The electronics boxes of a small crawling robot need a cover that comes off for service. Fifteen are needed a year. Positions count from the middle of the box, x forward and y to the left.

- The box is 104 mm long in x and 254 mm wide in y. The cover rests on the top edges of its four walls.
- The two end walls have M2.5 threads in their top edges at y = ±123, x = ±12 and ±36.
- A 14 mm push button stands under the cover at x = -19, y = -87. Its top ends 0.4 mm below the cover's underside, and a fingertip must reach it.
- Instruments of up to 10 N may stand anywhere on top. The cover should sag less than 1 mm.
- People handle it bare-handed, indoors.

The cover is a flat plate that has to be light, stay nearly flat under 10 N and be safe to hold. I cut it by laser from 1 mm 5052-H32 sheet, 104 x 254 mm, flush with the box.

With the load in the middle of the 100 mm span between the long walls, the sag is 0.017 x 10 N x 100² / 6,400 N mm, about 0.3 mm. Thicker sheet would only add mass.

Eight 2.9 mm holes match the threads in the end walls and leave 0.4 mm for M2.5 screws. Four screws at the corners are enough, because the load presses the lid down on the walls.

The opening over the button is 17 mm, which leaves 1.5 mm all round it. The outline and the opening are broken by 0.2 mm on both faces, since laser-cut edges are sharp. The screw holes are broken on the outer face only. The four corners of the outline are rounded to a 2 mm radius, because on 1 mm sheet a square corner can scratch or prick a bare hand even with its edges broken; the walls beneath still close the box there.

The model, in build123d:

```python
"""Lid."""

from build123d import *

CLEAR = {2.5: 2.9, 3: 3.4, 4: 4.5}
BOX_X = 104
BOX_Y = 254
LID_T = 1
END_T = 8
SHEET_EDGE = 0.2  # breaks the cut edges of lid and floor
LID_CORNER = 2  # radius, so that no corner pricks a bare hand
EDGE_HOLES = (-36, -12, 12, 36)  # along each edge of an end wall
EDGE_Y = (BOX_Y - END_T) / 2
BOX_SCREW = 2.5
OPENING_D, OPENING_AT = 17, (-19, -87)


def bore_edges(part, d):
    return part.edges().filter_by(GeomType.CIRCLE).filter_by(lambda edge: abs(edge.radius - d / 2) < 1e-4)


def lid_holes():
    return [(x, side * EDGE_Y) for side in (-1, 1) for x in EDGE_HOLES]


with BuildPart() as lid:
    with BuildSketch():
        RectangleRounded(BOX_X, BOX_Y, LID_CORNER)
        with Locations(lid_holes()):
            Circle(CLEAR[BOX_SCREW] / 2, mode=Mode.SUBTRACT)
        with Locations(OPENING_AT):
            Circle(OPENING_D / 2, mode=Mode.SUBTRACT)
    extrude(amount=LID_T)
    inner, outer = lid.faces().filter_by(Plane.XY).sort_by(Axis.Z)
    chamfer(outer.edges() + inner.outer_wire().edges() + bore_edges(inner, OPENING_D), SHEET_EDGE)

result = lid.part
```
